This plate carries a router upside down in a table top, with the cutter standing up through it.

Datum: the cutter's axis; x along the plate.

- It lies in a recess of 296.3 x 184.3 mm, corners 6.15 mm, 10.5 mm deep, flush with the table.
- It rests on eight M6 screw tips at x = ±45 and ±135, y = ±81, which are set at least 0.5 mm above the recess floor.
- Two M4 thumb screws come up from below at (-117, 81) and (117, -81), reach 5 mm past its underside and draw it down.
- Router: flange 146 mm, three M5 threads on a 117.5 mm circle, one at the rear (+y). Cutters to 35 mm.
- Load: 8 kg of router and 100 N of hand. Dip at most 0.2 mm.
- Boards slide over it; nothing may stand proud.
- With the thumb screws out, it lifts out from above without tools.
- 200 a year, for damp rooms.

Stiffness, flatness in damp air and a face that wood slides on lead to phenolic laminate, routed from sheet. At 9.5 mm thick, with 250 mm of width left beside the cutter hole, it dips about 178 x 162³ / (48 x 9000 x 17 860) = 0.1 mm between the screw rows. It also leaves 1 mm for leveling.

The outline is 296 x 184 mm with 6 mm corners, 0.15 mm clear all round, so the recess walls locate it. The cutter hole is 46 mm, 5.5 mm clear of the largest cutter.

Three 5.5 mm holes are countersunk to 11.8 mm, which sets an 11.2 mm screw head 0.3 mm below the face and leaves 6.35 mm of plate under the cone.

For the thumb screws, two blind holes, 6 mm wide and 7 mm deep, take pressed-in brass inserts from below; 2.5 mm stays closed above them. A 20 mm finger hole at (-100, -60), clear of the router's flange, lifts the plate out.

The part in CadQuery (millimetres):

```python
"""Router plate."""

import cadquery as cq

SIDES = (-1, 1)
HEAD_SUNK = 0.3  # of the router's screws, which boards slide over
PLATE_W, PLATE_D, PLATE_R, BIT_HOLE = 296, 184, 6, 46
FINGER_D, FINGER_AT = 20, (-100, -60)
PLATE_T = 9.5
LEVELER_Y = 81
HOLD_X = 117
HOLD_DOWNS = [(side * HOLD_X, -side * LEVELER_Y) for side in SIDES]
INSERT_HOLE = 6
INSERT_DEPTH = 7
ROUTER_PCD, ROUTER_CLEAR, ROUTER_SINK = 117.5, 5.5, 11.2 + 2 * HEAD_SUNK  # three-hole router base, 4 5/8 inch circle

plate = (
    cq.Workplane("XY")
    .rect(PLATE_W, PLATE_D)
    .extrude(PLATE_T)
    .edges("|Z")
    .fillet(PLATE_R)
)

result = (
    plate
    .copyWorkplane(cq.Workplane("XY", origin=(0, 0, PLATE_T)))
    .hole(BIT_HOLE)
    .copyWorkplane(cq.Workplane("XY", origin=(0, 0, PLATE_T)))
    .pushPoints([FINGER_AT])
    .hole(FINGER_D)
    .copyWorkplane(cq.Workplane("XY", origin=(0, 0, PLATE_T)))
    .polarArray(ROUTER_PCD / 2, 90, 360, 3)
    .cskHole(ROUTER_CLEAR, ROUTER_SINK, 90)
    .copyWorkplane(cq.Workplane("XY"))
    .pushPoints(HOLD_DOWNS)
    .circle(INSERT_HOLE / 2)
    .cutBlind(INSERT_DEPTH)
)
```
